- Holds a flap servo inside a UAV's left wing and replaces the foam cut away around it.
- Datum: window centre x 0, outboard positive; hinge line y 0, forward negative.
- At y -47 the skins' inner faces are about 20 mm apart. Both are bonded to the frame.
- Room in the foam: 74 wide, from y -74 to -2. Servo leads run through it along the span, between y -17 and -11.
- Window in the lower skin: 56 x 54 mm, centred at y -47. Its cover, 0.9 mm thick, lies flush and has screws at x ±24.5.
- Servo: 30 x 30 x 10 mm, lying flat, case from x -10.5 to 19.5 and y -62 to -32. Lug screws at x 4.5, y -65.5 and -28.5.
- Servo load: 0.75 N m stalled about the span axis, on a 14 mm arm that points down at x -14.
- The servo goes in and out from below.
- 20 a year.

Stalled, the servo pulls its rod with 0.75 / 0.014 = 54 N, and the torque puts another 20 N on each lug, 37 mm apart. The arm stands 18.5 mm inboard of the lugs' screws, and this twist adds 54 x 18.5 / 37 = 27 N along the span on each. That is little, so thin printed nylon will do, and printing follows the curve of both skins.

A 1.2 mm deck lies just above the servo. Two posts come down from it to the lugs and take 2.2 mm thread-forming screws from below. Over the deck stand four ribs, 71 mm long and about 16 mm apart. They carry the upper skin across the hole in the foam.

At both ends a 13 mm wide foot is bonded to the lower skin. It reaches 5.5 mm into the window and forms a ledge for the cover, recessed by the cover's thickness. Blocks above the ledge give the cover's screws their depth. The frame is 48 mm long along the chord and stops short of the hinge line.

The part in build123d (millimetres):

```python
"""Left flap servo frame.

x counts from the wing panel's root, so that the window's centre lies at x 332.5; y is the brief's, and z points up from the wing's chord line.
"""

import math
from collections import namedtuple
from functools import cache
from build123d import *

SIDES = (1, -1)  # left, right
BOND = 0.15  # glue line against a formed, sintered or laser-cut face
PILOT = 1.7  # for 2.2 thread-forming screws
POD_R = 62
SKID_R = POD_R + 0.05
SKID_T = 1.5
AXIS_Z = SKID_R + SKID_T  # the aircraft lies on its skid
WING_SECTION = ((0, 0, 0), (1.25, 1.9, -1.5), (2.5, 2.75, -2), (5, 4, -2.5), (10, 5.7, -2.9), (20, 7.6, -2.95), (30, 8.3, -2.7),
                (40, 8.2, -2.35), (50, 7.5, -2), (60, 6.4, -1.65), (75, 4.2, -1.13), (100, 0.25, -0.25))
WING_Y, WING_Z, INCIDENCE = 380, 91, 3  # the leading edge
ROOT_CHORD = 240
CENTRE_X = 35
BREAK_X = 700
SKIN = 0.45
COVER_T = 0.9
LINING = SKIN + BOND
WING_EDGE = 0.8
FLAP_FROM = 10
SERVO_GAP, SERVO_LUG = 3.5, 3.5  # arm to case, case to lug screw
WINDOW, WINDOW_R, WINDOW_X, WINDOW_Y = (56, 54), 4, 14, -47
SERVO_FRAME, SERVO_FOOT, SERVO_WALL = (71, 48), 13, 1.2
COVER_SCREW_X = 24.5
TAIL_COVER_SCREWS = ((17.5, -56), (44, -36))
UP = (Align.CENTER, Align.CENTER, Align.MIN)
DOWN = (Align.CENTER, Align.CENTER, Align.MAX)
OVER = Rot(180, 0, 0)
Panel = namedtuple("Panel", "section root tip length")
INNER = Panel(WING_SECTION, ROOT_CHORD, ROOT_CHORD, BREAK_X - CENTRE_X)


def chord_at(panel, x):
    return panel.root + (panel.tip - panel.root) * x / panel.length


@cache
def surface(section, chord, side, inset=0.0):
    """Points (y, z) of the upper (1) or lower (-1) side from the nose to the hinge line, which is y = 0."""
    rows = [Vector(row[0], row[side]) for row in section]
    roots, run_out = [math.sqrt(row.X) for row in rows[:-1]], rows[-1] - rows[-2]
    curve = Edge.make_spline(rows[:-1], [Vector(0, rows[1].Y / roots[1]), run_out * (2 * roots[-1] / run_out.X)], parameters=roots, scale=False)
    points = []
    for k in range(21):
        at, way = curve.position_at((k / 20) ** 2), curve.tangent_at((k / 20) ** 2)
        points.append((round((at.X - rows[-2].X) * chord / 100 + side * inset * way.Y * (k < 20), 5), round(at.Y * chord / 100 - side * inset * way.X, 5)))
    return points


def curve_through(points):
    """Every section's curve has the same knots, so that lofts between them run straight."""
    return Edge.make_spline([Vector(point) for point in points], parameters=[k * k for k in range(21 - len(points), 21)])


def height(panel, x, y, side, inset=0.0):
    points = surface(panel.section, chord_at(panel, x), side, inset)
    (y0, z0), (y1, z1) = next(pair for pair in zip(points, points[1:]) if pair[1][0] >= y - 1e-6)
    return z0 + (z1 - z0) * (y - y0) / (y1 - y0)


def foil(section, chord, inset=0.0, whole=False, blunt=0):
    """A section up to the hinge line, or whole; blunt leaves the first points of a hollow's nose off."""
    upper, lower = (surface(section, chord, side, inset)[blunt:] for side in SIDES)
    tail = []
    if whole:
        aft, top, bottom = ((b - a) * chord / 100 for a, b in zip(section[-2], section[-1]))
        share = min(1, (upper[-1][1] - lower[-1][1] - 0.6) / (bottom - top)) if inset else 1
        tail = [(aft * share, upper[-1][1] + top * share), (aft * share, lower[-1][1] + bottom * share)]
    with BuildSketch() as outline:
        with BuildLine():
            add(curve_through(upper))
            Polyline(upper[-1], *tail, lower[-1])
            add(curve_through(lower))
            if blunt:
                Line(lower[0], upper[0])
        make_face()
    return outline.sketch


@cache
def panel_body(panel, x0, x1, inset=0.0, whole=False, blunt=0):
    with BuildPart() as body:
        for x in (x0, x1):
            with BuildSketch(Plane.YZ.offset(x)):
                add(foil(panel.section, chord_at(panel, x), inset, whole, blunt))
        loft(ruled=True)
    return body.part


POD = Pos(0, 0, AXIS_Z)
WING_ON_POD = Pos(0, WING_Y, WING_Z) * Rot(-INCIDENCE, 0, 0) * Pos(0, ROOT_CHORD * WING_SECTION[-2][0] / 100, 0)
WING = POD * WING_ON_POD
INNER_AT = WING * Pos(CENTRE_X, 0, 0)
Servo = namedtuple("Servo", "length tall thick front arm lugs")  # front: from the output to the case's forward end
WING_SERVO = Servo(30, 30, 10, 9, 14, True)
Horn = namedtuple("Horn", "tab deep drop")
WING_HORN = Horn(14, 5, 9.5)
Control = namedtuple("Control", "name panel place face bevel servo horn x y rod travel span edge")
FLAP = Control("flap", INNER, INNER_AT, -1, 9, WING_SERVO, WING_HORN, INNER.length / 2 - WINDOW_X, -53, 35, (-5, 30), (FLAP_FROM, INNER.length), WING_EDGE)


def hinge_line(control):
    """In the panel: x along the hinge, y along the chord."""
    z0, z1 = (height(control.panel, x, 0, control.face) for x in (0, control.panel.length))
    return Pos(0, 0, z0) * Rot(0, math.degrees(math.atan2(z0 - z1, control.panel.length)), 0)


def servo_bed(control):
    """In the panel: on the servo's axis, in the plane of its arm."""
    z = height(control.panel, control.x, control.y, -1) + control.servo.thick / 2 + 2 - height(control.panel, control.x, 0, control.face)
    return hinge_line(control) * Pos(control.x, control.y, round(z if control.servo.lugs else z - 0.5, 1))


def lug_seats(servo):
    """In the servo's bed: under its two lugs, looking down."""
    return [Pos(SERVO_GAP + servo.tall / 2, y, -0.75) * OVER for y in (-servo.front - SERVO_LUG, servo.length - servo.front + SERVO_LUG)]


def cover_seats(control):
    """In the panel: on the outside of the servo cover, looking down."""
    spots = [(control.x + WINDOW_X + way * COVER_SCREW_X, WINDOW_Y) for way in SIDES] if control.servo.lugs else TAIL_COVER_SCREWS
    return [Pos(x, y, height(control.panel, x, y, -1) + 0.1) * OVER for x, y in spots]


def servo_window(control, play=0.0):
    with BuildSketch() as window:
        with Locations((control.x + WINDOW_X, WINDOW_Y)):
            RectangleRounded(WINDOW[0] - 2 * play, WINDOW[1] - 2 * play, WINDOW_R - play)
    return window.sketch


def cover_plate(control, play):
    """The lower side of the wing, as thick as a servo cover, within the window."""
    with BuildPart() as plate:
        add(panel_body(control.panel, control.x - 60, control.x + 60))
        add(panel_body(control.panel, control.x - 61, control.x + 61, COVER_T), mode=Mode.SUBTRACT)
        extrude(servo_window(control, play), amount=-30, mode=Mode.INTERSECT)
    return plate.part


@cache
def servo_frame(control):
    servo, middle = control.servo, control.x + WINDOW_X
    bed, floor = servo_bed(control), height(control.panel, control.x, WINDOW_Y, -1)
    deck = bed.position.Z + servo.thick / 2 + 0.6
    with BuildPart() as frame:
        with Locations((middle, WINDOW_Y, deck)):
            Box(WINDOW[0], SERVO_FRAME[1], SERVO_WALL, align=UP)
            with GridLocations(0, (SERVO_FRAME[1] - SERVO_WALL) / 3, 1, 4):
                Box(SERVO_FRAME[0], SERVO_WALL, 20, align=UP)  # ribs that carry the upper skin across the core's notch
        for way in SIDES:
            with Locations((middle + way * (WINDOW[0] - SERVO_WALL) / 2, WINDOW_Y, deck)):
                Box(SERVO_WALL, SERVO_FRAME[1], 20, align=DOWN)
            with Locations((middle + way * (SERVO_FRAME[0] - SERVO_FOOT) / 2, WINDOW_Y, floor + 3.2)):
                Box(SERVO_FOOT, SERVO_FRAME[1], 6, align=DOWN)  # foot on the skin, and ledge for the cover
            with Locations((middle + way * (COVER_SCREW_X + 0.3), WINDOW_Y, deck)):
                Box(6, 6, 20, align=DOWN)
        with Locations(*[bed * seat * Pos(0, 0, -1.5) for seat in lug_seats(servo)]):
            Cylinder(3, servo.thick / 2 + 0.5, align=DOWN)
            Hole(PILOT / 2, 8)
        add(panel_body(control.panel, middle - 60, middle + 60, LINING), mode=Mode.INTERSECT)
        add(cover_plate(control, 0), mode=Mode.SUBTRACT)
        with Locations(*cover_seats(control)):
            Hole(PILOT / 2, 9)
    return frame.part


control = FLAP
side = 1
shape = servo_frame(control)
side = side

with BuildPart() as piece:
    add(shape)
    if side < 0:
        mirror(about=Plane.YZ, mode=Mode.REPLACE)

result = piece.part
```
